A robot's cast base has a round opening 524 mm across in its underside, which must be closed to keep dirt and hands away from the cables inside; 1,200 covers are needed a year. The rim round the opening is left as cast, faces down 8 mm above the plane of the base's feet, and has four M6 threads at 90° on a 552 mm circle. The feet leave a 580 mm circle free, the cover carries no load, and the base must still stand flat on a shop floor with the cover in place.

Nothing presses on this cover and it holds no oil, so a flat disc is enough. It is laser cut from 2 mm DC01 sheet and powder coated, with no bends and no tooling of its own.

The diameter is 572 mm. That overlaps the rim by 24 mm all round and leaves 4 mm to the feet. The four holes are 6.6 mm, which takes up the scatter of threads in a cast rim.

Height decides the thickness. The sheet's 2 mm and a button head's 3.3 mm make 5.3 mm of the 8 available, so the base stands on its feet with 2.7 mm to spare. The disc weighs 4 kg, which one fitter can hold up while starting the screws.

CAD program (CadQuery, mm):

```python
"""Bottom plate."""

import cadquery as cq

CLEARANCE = {3: 3.4, 4: 4.5, 5: 5.5, 6: 6.6, 8: 9, 10: 11, 12: 13.5, 16: 17.5, 20: 24, 24: 30}
BOTTOM_D = 572
BOTTOM_PCD = 552

thickness = 2

result = (
    cq.Workplane("XY")
    .circle(BOTTOM_D / 2)
    .polarArray(BOTTOM_PCD / 2, 0, 360, 4)
    .circle(CLEARANCE[6] / 2)
    .extrude(thickness)
)
```
